Two sockets have to be held firmly behind a window in the splicer's side wall, while people push plugs in and pull them out, up to 35 N. We make 1,500 machines a year.

Positions are (forward, up) in mm from the window's centre; the part lies on the wall's inner face. The window is 22 x 16.

- Power socket at (4.5, 0): M8 x 1 thread, 10 mm collar in front, nut behind.
- USB socket at (-6.5, 0): flange 8 x 29 x 2.5, fitted from inside, with 2.2 mm holes 12 above and below. Its nose, 5.8 x 13.2, stands 3 mm out from the flange and should end level with the wall's inner face.
- Wall holes: countersunk M2 at (9, 15), M3 at (0, -23).
- A rubber barb, 7 wide and 2.6 high, comes 2.5 mm through the wall at (0, 11.2).
- Keep clear of a metal tab from -16 to -6 forward, below -27, and of a lug above 20.

Everything here lies in one plane, so a flat plate will do. Laser cutting gives its outline and openings without a tool, which suits 1,500 a year. The three M2 holes are drilled and tapped afterwards.

The USB nose sets the thickness: with the flange behind a 3 mm plate, its front ends level with the wall's inner face. The same 3 mm gives the M2 screws enough thread. Pushing a plug in pulls the flange away from the plate, so its two screws carry 35 / 2 = 17.5 N each.

Two screws hold the plate, and its 30 mm width steadies it against pushes beside them. At the bottom a 4.2 mm hole takes a clinched M3 nut. There the plate narrows to a foot 10 mm wide, because at full width it would run into the metal tab. An M3 clinch nut wants 4.8 mm from its centre to any edge, and a foot 9 mm wide would give it only 4.5 mm at the sides. This one ends at -28, so the nut has 5 mm at the sides and the end, and 1 mm is left to the tab. The USB opening leaves 0.2 mm round the nose, and a slot of 7.6 x 3.6 mm clears the rubber barb.

The model, in build123d:

```python
"""Port plate. Carries both sockets behind the wall's window.

x points into the machine, y forward and z up. The window's centre is at y = -48, z = 75, and the wall's inner face at x = -63.
"""

from math import cos, radians, sin, tan
from build123d import *

SIDES = (1, -1)  # above, below
HALF_WIDTH = 71.5
BUMPER = 7.0
BODY_X = HALF_WIDTH - BUMPER
SHELL_T = 1.5
INNER_X = BODY_X - SHELL_T
BAND_Z = 92.0  # the plate's top edge is 1.5 above this
PORT_Y = -48.0
PORT_Z = 75.0
PORT_SCREW_Z = 52.0
FLAP_SLOT = (PORT_Y, 86.2, 7.0, 1.6)
JACK_Y = -43.5
USB_Y = -54.5
USB_PITCH = 24.0
PORT_PLATE_T = 3.0
PORT_TOP_SCREW = (PORT_Y + 9, 90.0)
CLINCH_HOLE = 4.2
CUT = Mode.SUBTRACT
APART = Mode.PRIVATE
RIGHT = (1, 0, 0)
FRONT = (0, 1, 0)
UP = (0, 0, 1)
AXES = {"x": (FRONT, UP, RIGHT), "y": (RIGHT, UP, FRONT), "z": (RIGHT, FRONT, UP)}


def outline(corners):
    """A sketch through corners (u, v), or (u, v, radius) where they are rounded."""
    points = [c[:2] for c in corners]
    area = sum(a[0] * b[1] - a[1] * b[0] for a, b in zip(points, points[1:] + points[:1]))
    with BuildSketch(mode=APART) as sketch:
        Polygon(*(points if area > 0 else points[::-1]), align=None)
        for radius in sorted({c[2] for c in corners if len(c) > 2 and c[2] > 0}):
            places = [Vector(c[:2]) for c in corners if len(c) > 2 and c[2] == radius]
            fillet([v for v in sketch.vertices() if any((Vector(v) - place).length < 1e-4 for place in places)], radius)
    return sketch.face()


def oblong(u0, u1, v0, v1, radius=0):
    return [(u0, v0, radius), (u1, v0, radius), (u1, v1, radius), (u0, v1, radius)]


def centred(u, v, width, height, radius=0):
    return oblong(u - width / 2, u + width / 2, v - height / 2, v + height / 2, radius)


def handed(corners, side):
    return [(side * c[0], *c[1:]) for c in corners]


def symmetric(half):
    return [*half, *handed([c for c in half if c[0]], -1)[::-1]]


def prisms(axis, outlines, start, end, mode=Mode.ADD, draft=0):
    """Outlines extruded along an axis, narrowing by draft from start to end. Corners are (y, z), (x, z) or (x, y)."""
    u, v, way = map(Vector, AXES[axis])
    plane = Plane(way * start, x_dir=u, z_dir=way * (1 if end > start else -1))
    flip = round(plane.y_dir.dot(v))
    solids = []
    for corners in outlines:
        with BuildPart(mode=APART) as feature:
            extrude(outline([(c[0], flip * c[1], *c[2:]) for c in corners]), abs(end - start), dir=UP)
        sides = feature.faces().filter_by(Axis.Z, reverse=True)
        solids.append(plane * (feature.solid().draft(sides, Plane.XY, draft) if draft else feature.solid()))
    if mode != APART:
        add(solids, mode=mode)
    return solids


def prism(axis, corners, start, end, mode=Mode.ADD, draft=0):
    return prisms(axis, [corners], start, end, mode, draft)[0]


def rounds(axis, centres, d, start, end, mode=Mode.ADD, draft=0, end_d=None):
    """Round bosses or holes along an axis: d at start, narrowing by draft, or to end_d."""
    u, v, way = map(Vector, AXES[axis])
    length = abs(end - start)
    end_d = d - 2 * length * tan(radians(draft)) if end_d is None else end_d
    planes = [Plane(u * a + v * b + way * start, x_dir=u, z_dir=way * (1 if end > start else -1)) for a, b in centres]
    add([Solid.make_cylinder(d / 2, length, p) if end_d == d else Solid.make_cone(d / 2, end_d / 2, length, p) for p in planes], mode=mode)


def swung(corners, angle, centre=(0, 0), to=None):
    """Corners turned about centre, which is then moved to another place."""
    c, s, to = cos(radians(angle)), sin(radians(angle)), to or centre
    return [(to[0] + (p[0] - centre[0]) * c - (p[1] - centre[1]) * s, to[1] + (p[0] - centre[0]) * s + (p[1] - centre[1]) * c, *p[2:]) for p in corners]


x0, x1, usb_screws = -INNER_X, -INNER_X + PORT_PLATE_T, [(USB_Y, PORT_Z + s * USB_PITCH / 2) for s in SIDES]
with BuildPart() as p:
    prism("x", swung(symmetric([(5, 47, 2), (5, 56, 2), (15, 58, 2), (15, BAND_Z + 1.5, 2)]), 0, to=(PORT_Y, 0)), x0, x1)
    rounds("x", [(PORT_Y, PORT_SCREW_Z)], CLINCH_HOLE, x0, x1, CUT)  # 5 from the foot's edges; the clinch nut wants 4.8
    rounds("x", [(JACK_Y, PORT_Z)], 8.2, x0, x1, CUT)  # for the DC socket's M8 x 1
    prism("x", centred(USB_Y, PORT_Z, 6.2, 13.6), x0, x1, CUT)
    prism("x", centred(*FLAP_SLOT[:2], 7.6, 3.6), x0, x1, CUT)  # room for the rubber barb
    rounds("x", [*usb_screws, PORT_TOP_SCREW], 2, x0, x1, CUT)

result = p.part
```
